Twelve a year are needed of the front right quarter of a jet pod's outer skin, which meets its mirror image at x 0, the rear quarter at y 85 and the deck's rim at radius 853, z 1000 (x right, y aft, z up from the floor, origin at the pod's centre). It must clear an engine housing of 171 mm radius about x 547, y -528, up to z 902, with a post 63.5 mm wide reaching 179 mm inboard of that axis, and leave the cockpit's mouth open from x 0, y -560, z 460 to x 401, y -750 at the rim. M5 screws hold it to a rib at y -289, z 560, 750 and 930, and a belly pan to it at three places on a 445 mm radius, 0, 36 and 72° forward of the x axis; five 22 mm panel fittings sit in its flank, at y -118 and -59 on z 900 and at y -86, -29 and 29 on z 800, the engine case runs at 200 °C, the tail pipe and nozzle under it at 750 °C, and no landing load reaches it.

Heat beside the engine chooses the plastic. ASA softens near 100 °C, while PPSU stays firm to about 200 °C. The skin near the belly sees about 0.008 m² of the nozzle from 320 mm; at 750 °C that gives off 62 kW/m², so 62 × 0.008 / (π × 0.32²) = 1.5 kW/m² falls on the skin. In still air, which takes about 22 W/m²K from both faces together, that warms it by some 70 K, to 110 °C on a 40 °C day: too hot for ASA, well within PPSU. At twelve a year a vacuum-forming mould is affordable, and no landing load reaches the skin, so 2.8 mm is enough.

The section is one 650 mm arc, upright at the rim and curving in to a 428 mm radius at the belly, so the pan's screws on 445 mm still have skin round them.

The engine's opening has a 180 mm radius, 9 mm clear of the housing, with a notch 84 mm wide reaching 203 mm inboard for the post. It stops at z 905, which leaves the rim whole.

Rib holes are 8 mm round M5 screws: 1.5 mm each way for scatter between panels and for growth with heat. The belly holes are 5.5 mm, and the five fittings get 22.5 mm. Each seam edge stands 0.09 mm back, half a glue line.

CAD program (FreeCAD, mm):

```python
"""Front bowl right."""

import math

import FreeCAD as App
import Part
from FreeCAD import Vector

CLEAR = {3: 3.4, 4: 4.5, 5: 5.5, 6: 6.6, 8: 9}
FRONT, REAR = -1, 1
DECK_R = 853
DECK_Z = 1100
RIM_Z = 1000  # seam between the decks and what lies under them
TUB_DRAFT = 3
BOWL_ARC = 650
BOWL_WALL = 2.8
SHELL_HOLE = 8  # round an M5 screw it takes up the panels' scatter and their growth with heat
BOWL_SEAM_Y = 85  # each half of the bowl is formed in two panels
SEAM = 0.18  # the glue line between two formed panels
BELLY_R = 428
TUB_WIDTH = ((-750, 401), (803, 255))  # y, half width at the rim
TUB_ROWS = ((-560, 460, 230, 2.1), (-255, 584, 200, 2.5), (200, 672, 160, 2.9), (690, 790, 160, 2.4))  # y, floor, height and fullness of the corner
BAY_R, BAY_TOP, BAY_NOTCH = 180, 905, (203, 84, 12)  # the notch round the post: reach, width, corner
FITTING_HOLE, FITTING_Z = 22.5, 900  # 22 mm panel fittings in the flanks
FILLER_ANGLE, VENT_ANGLE, SERVICE_ANGLES, SERVICE_Z = 98, 94, (96, 92, 88), 800
BELLY_SCREW_R = 445
BELLY_SCREWS = 10
FRONT_STATION_R, FRONT_STATION_ANGLE = 760, 46
BEAM_HIGH = 63.5
CROSS_BEAM = (38.1, BEAM_HIGH, 1.2)
CROSS_Y = {FRONT: -255, REAR: 95}
RIB_TAB_Z = (560, 750, 930)
RIB_TAB_REACH = 15
Y = Vector(0, 1, 0)
Z = Vector(0, 0, 1)


def sin(a):
    return math.sin(math.radians(a))


def cos(a):
    return math.cos(math.radians(a))


def tan(a):
    return math.tan(math.radians(a))


def asin(v):
    return math.degrees(math.asin(v))


def steps(a, b, count):
    return [a + (b - a) * k / count for k in range(count + 1)]


def blend(rows, at, column=1):
    """The smooth curve through the rows, read at one place."""
    return sum(r[column] * math.prod((at - o[0]) / (r[0] - o[0]) for o in rows if o is not r) for r in rows)


def root(f, low, high):
    """Where f changes its sign between low and high."""
    for _ in range(50):
        middle = (low + high) / 2
        low, high = (middle, high) if (f(middle) > 0) == (f(low) > 0) else (low, middle)
    return low


def holes(places, d, depth, proud=0):
    """Drills down from each place, starting proud of it."""
    return [Part.makeCylinder(d / 2, depth + proud, p + out * proud, out * -1) for p, out in places]


# degrees from dead aft
AZIMUTH = 180 - FRONT_STATION_ANGLE
STATION = App.Placement(Vector(sin(AZIMUTH), cos(AZIMUTH), 0) * FRONT_STATION_R, App.Rotation(Z, 90 - AZIMUTH))


def bowl_point(azimuth, dip, depth=0):
    """A point of the bowl, depth under its outer face; dip is the angle down from the rim."""
    r = DECK_R - BOWL_ARC + (BOWL_ARC - depth) * cos(dip)
    return Vector(r * sin(azimuth), r * cos(azimuth), RIM_Z - (BOWL_ARC - depth) * sin(dip))


def dip_at(z):
    return asin((RIM_Z - z) / BOWL_ARC)


def bowl_seat(azimuth, dip):
    """A place on the bowl's outer face, looking out."""
    return bowl_point(azimuth, dip), Vector(cos(dip) * sin(azimuth), cos(dip) * cos(azimuth), -sin(dip))


def bowl_depth(p):
    """How far a point lies inside the bowl's outer face, away from the rear rim."""
    return BOWL_ARC - math.hypot(math.hypot(p.x, p.y) - DECK_R + BOWL_ARC, p.z - RIM_Z)


def tub_point(y, u):
    """A point of the tub's cockpit face: u is 0 on the keel, 1 where the corner meets the wall, 2 at deck height."""
    floor, high, n = (blend(TUB_ROWS, y, k) for k in (1, 2, 3))
    a = 90 * min(abs(u), 1)
    reach = (sin(a) ** n + abs(cos(a)) ** n) ** (-1 / n)
    z = floor + high * (1 - reach * cos(a)) + max(abs(u) - 1, 0) * (DECK_Z - floor - high)
    return Vector(math.copysign(reach * sin(a), u) * (blend(TUB_WIDTH, y) - (RIM_Z - z) * tan(TUB_DRAFT)), y, z)


def tub_mouth(u):
    """Where the tub meets the inside of the bowl."""
    return tub_point(root(lambda y: bowl_depth(tub_point(y, u)) - BOWL_WALL, -800, -400), u)


def rib_y(end):
    """The face of a rib that lies on its cross beam."""
    return CROSS_Y[end] + end * CROSS_BEAM[0] / 2


def tab_y(end):
    return rib_y(end) + end * RIB_TAB_REACH


def bowl_screws(end):
    return [bowl_seat(root(lambda a: bowl_point(a, dip_at(z), BOWL_WALL).y - tab_y(end), 40, 140), dip_at(z)) for z in RIB_TAB_Z]


BELLY_DIP = root(lambda dip: bowl_point(0, dip).y - BELLY_SCREW_R, 60, 89)
BELLY_SEATS = [bowl_seat(360 * (k + 0.5) / BELLY_SCREWS, BELLY_DIP) for k in range(BELLY_SCREWS)]
FILLER, VENT = bowl_seat(FILLER_ANGLE, dip_at(FITTING_Z)), bowl_seat(VENT_ANGLE, dip_at(FITTING_Z))
FLANK_SEATS = [FILLER, VENT, *[bowl_seat(a, dip_at(SERVICE_Z)) for a in SERVICE_ANGLES]]  # then stop switch, charging socket and key switch


def bowl_body(depth=0):
    """A quarter of the bowl as a solid, depth under its outer face."""
    sections, dips = [], steps(-5, 85, 15)
    for azimuth in steps(72, 192, 12):
        points = [bowl_point(azimuth, d, depth) for d in dips]
        line = Part.BSplineCurve()
        line.interpolate(Points=points, Parameters=dips)
        a, b = points[0], points[-1]
        hub = Vector(sin(azimuth), cos(azimuth), 0) * (60 - depth)
        sections.append(Part.Wire([line.toShape(), *Part.makePolygon([b, hub + Z * b.z, hub + Z * a.z, a]).Edges]))
    return Part.makeLoft(sections, True, False, False, 8)


def bay_plan():
    """The opening for one engine and its post, about the engine's axis."""
    reach, wide, corner = BAY_NOTCH
    half = wide / 2
    meet = -math.sqrt(BAY_R ** 2 - half ** 2)
    x, y, bend = corner - reach, half - corner, corner * cos(45)
    return Part.Face(Part.Wire([
        Part.Arc(Vector(meet, -half, 0), Vector(BAY_R, 0, 0), Vector(meet, half, 0)).toShape(),
        Part.LineSegment(Vector(meet, half, 0), Vector(x, half, 0)).toShape(),
        Part.Arc(Vector(x, half, 0), Vector(x - bend, y + bend, 0), Vector(-reach, y, 0)).toShape(),
        Part.LineSegment(Vector(-reach, y, 0), Vector(-reach, -y, 0)).toShape(),
        Part.Arc(Vector(-reach, -y, 0), Vector(x - bend, -y - bend, 0), Vector(x, -half, 0)).toShape(),
        Part.LineSegment(Vector(x, -half, 0), Vector(meet, -half, 0)).toShape(),
    ]))


def bay(station):
    body = bay_plan().extrude(Z * BAY_TOP)
    body.Placement = station
    return body


def mouth_sketch():
    """The opening in the bowl's front, seen from ahead."""
    points = [Vector(p.x, -450, p.z) for p in map(tub_mouth, [*steps(-0.2, 1, 24), *steps(1.1, 1.9, 10)])]
    edge = Part.BSplineCurve()
    edge.interpolate(points)
    a, b = points[0], points[-1]
    return Part.Face(Part.Wire([edge.toShape(), *Part.makePolygon([b, Vector(a.x, -450, b.z), a]).Edges]))


def belly_holes(end):
    return [(p, out) for p, out in BELLY_SEATS if p.x > 0 and (p.y - BOWL_SEAM_Y) * end > 0]


def make_front_bowl_right():
    part = bowl_body()
    part = part.common(Part.makeBox(1000 - SEAM / 2, 1000 + BOWL_SEAM_Y - SEAM / 2, RIM_Z, Vector(SEAM / 2, -1000, 0)))
    belly = Part.makeCylinder(BELLY_R, 2 * RIM_Z, Vector(0, 0, -RIM_Z))
    part = part.cut(belly.rotated(Vector(0, 0, 0), Z, 180))
    part = part.cut(bowl_body(BOWL_WALL))
    part = part.cut(bay(STATION))
    part = part.cut(mouth_sketch().extrude(Y * -500))
    part = part.cut(holes(bowl_screws(FRONT), SHELL_HOLE, 2 * BOWL_WALL, 2))
    part = part.cut(holes(belly_holes(FRONT), CLEAR[5], 2 * BOWL_WALL, 2))
    part = part.cut(holes(FLANK_SEATS, FITTING_HOLE, 2 * BOWL_WALL, 2))
    return part


result = make_front_bowl_right()
Part.show(result)
```
